One shaft joins a flooded motor's rotor to its propeller, in salt water, 500 a year. Measured aft from the front bearing's front face: a 608 bearing (8 mm bore) fills 0 to 7 mm and is held by a 0.5 mm shim and an E-clip for a 6 mm groove; a 6800 bearing (10 mm bore) fills 76 to 81 mm, with a tube of 16 mm bore round the shaft between them; a 12.5 mm spacer fills 81 to 82.5 mm; the rotor's 10 mm bore runs from 82.5 to 111.5 mm, with two M4 set screws at 97.5 mm, 90 degrees apart; the propeller's 8 mm bore follows to 143.5 mm, driven by a 3 mm cross pin at 113.3 mm; an M8 nut starts at 145 mm. It carries 196 N ahead, 165 N astern, 3.5 N m, and a 150 N sideways knock at 176.5 mm.

The knock on the overhung end decides the material. At the pin hole it bends the shaft with 150 N × 63 mm = 9.5 N m, and the 8 mm section with a 3 mm hole has only about 22 mm³ left: 430 MPa. I use cold-drawn 316 with 500 MPa proof stress, which also stands salt water.

Between the bearings the shaft keeps the full 14 mm of the bar, for stiffness, 1 mm clear of the tube. Its ends slope down to 12.5 mm, so the shoulders touch the inner rings only.

From there it steps down toward both ends, so everything slides on: 8 mm at the front, 10 mm through the rear bearing and rotor, 8 mm under the propeller. Two flats 0.5 mm deep take the set screws and keep their burrs below the journal.

The seats are turned, then ground between centres so that they run true. Both bearing journals are 0.02 mm under size, which leaves room for the retaining compound that holds the inner rings. A 6.4 mm relief ends the M8 thread.

The part in CadQuery (millimetres):

```python
"""Shaft. z points aft along its axis; the front bearing's front face, from which the brief measures, is at z = -157.5."""

from math import radians, tan
import cadquery as cq

NOSE_X = -139
POCKET_L = 24
COVER_X = NOSE_X - POCKET_L
COVER_T = 4
COVER_SPIGOT_L = 1.5
BASE_X, BASE_L = COVER_X + COVER_T, 82.5
FRONT_BORE = 8
FRONT_W = 7
REAR_BORE = 10
REAR_W = 5
FRONT_X = BASE_X + COVER_SPIGOT_L
REAR_X = BASE_X + BASE_L - REAR_W
SHIM_T = 0.5
SPACER_D = 12.5
CLIP_GROOVE_D = 6
CLIP_T = 0.7
LEAD_IN = 0.5
SET_SCREW_X, SET_SCREW_TURNS, FLAT_DEPTH, FLAT_L = -60, (0, 90), 0.5, 8
PROP_X = -14
HUB_L = 32
PIN_D = 3
PIN_X = PROP_X - HUB_L + 1.8
SHAFT_X, SHAFT_END = FRONT_X - 4, -1
BODY_D, BODY_X, COLLAR_L = 14, FRONT_X + FRONT_W, 1.5
FRONT_JOURNAL_D, REAR_JOURNAL_D = FRONT_BORE - 0.02, REAR_BORE - 0.02  # f6; the rear one runs on through the rotor cap
PROP_BORE, SEAT_PLAY, SEAT_X, TAPER_L = 8, 0.03, PROP_X - HUB_L - 2, 2
CENTRE_L, CENTRE_ANGLE = 2.5, 60
GROOVE_X, GROOVE_W = FRONT_X - SHIM_T - CLIP_T - 0.05, CLIP_T + 0.05
RELIEF_D, RELIEF_X, RELIEF_L = 6.4, PROP_X - 2, 2.5
THREAD_CHAMFER = 0.8
CREST_D = 7.85

front, rear, seat, collar = FRONT_JOURNAL_D / 2, REAR_JOURNAL_D / 2, (PROP_BORE - SEAT_PLAY) / 2, SPACER_D / 2
centre = CENTRE_L * tan(radians(CENTRE_ANGLE / 2))
shaft = (
    cq.Workplane("XZ")
    .polyline([
        (0, SHAFT_X + CENTRE_L), (centre, SHAFT_X), (front - LEAD_IN, SHAFT_X), (front, SHAFT_X + LEAD_IN),
        (front, GROOVE_X), (CLIP_GROOVE_D / 2, GROOVE_X), (CLIP_GROOVE_D / 2, GROOVE_X + GROOVE_W),
        (front, GROOVE_X + GROOVE_W), (front, BODY_X), (collar, BODY_X), (BODY_D / 2, BODY_X + COLLAR_L), (BODY_D / 2, REAR_X - COLLAR_L),
        (collar, REAR_X), (rear, REAR_X), (rear, SEAT_X - TAPER_L), (seat, SEAT_X), (seat, RELIEF_X), (RELIEF_D / 2, RELIEF_X),
        (RELIEF_D / 2, RELIEF_X + RELIEF_L), (CREST_D / 2, RELIEF_X + RELIEF_L), (CREST_D / 2, SHAFT_END - THREAD_CHAMFER),
        (CREST_D / 2 - THREAD_CHAMFER, SHAFT_END), (centre, SHAFT_END), (0, SHAFT_END - CENTRE_L)])
    .close()
    .revolve(360, (0, 0), (0, 1))
)

flat = (
    cq.Workplane("XY")
    .box(FLAT_DEPTH, REAR_BORE, FLAT_L, centered=(False, True, True))
    .translate((REAR_BORE / 2 - FLAT_DEPTH, 0, SET_SCREW_X))
)
for turn in SET_SCREW_TURNS:
    shaft = shaft.cut(flat.rotate((0, 0, 0), (0, 0, 1), turn))

pin_hole = cq.Workplane("YZ", origin=(0, 0, PIN_X)).circle(PIN_D / 2).extrude(BODY_D, both=True)
result = shaft.cut(pin_hole)
```
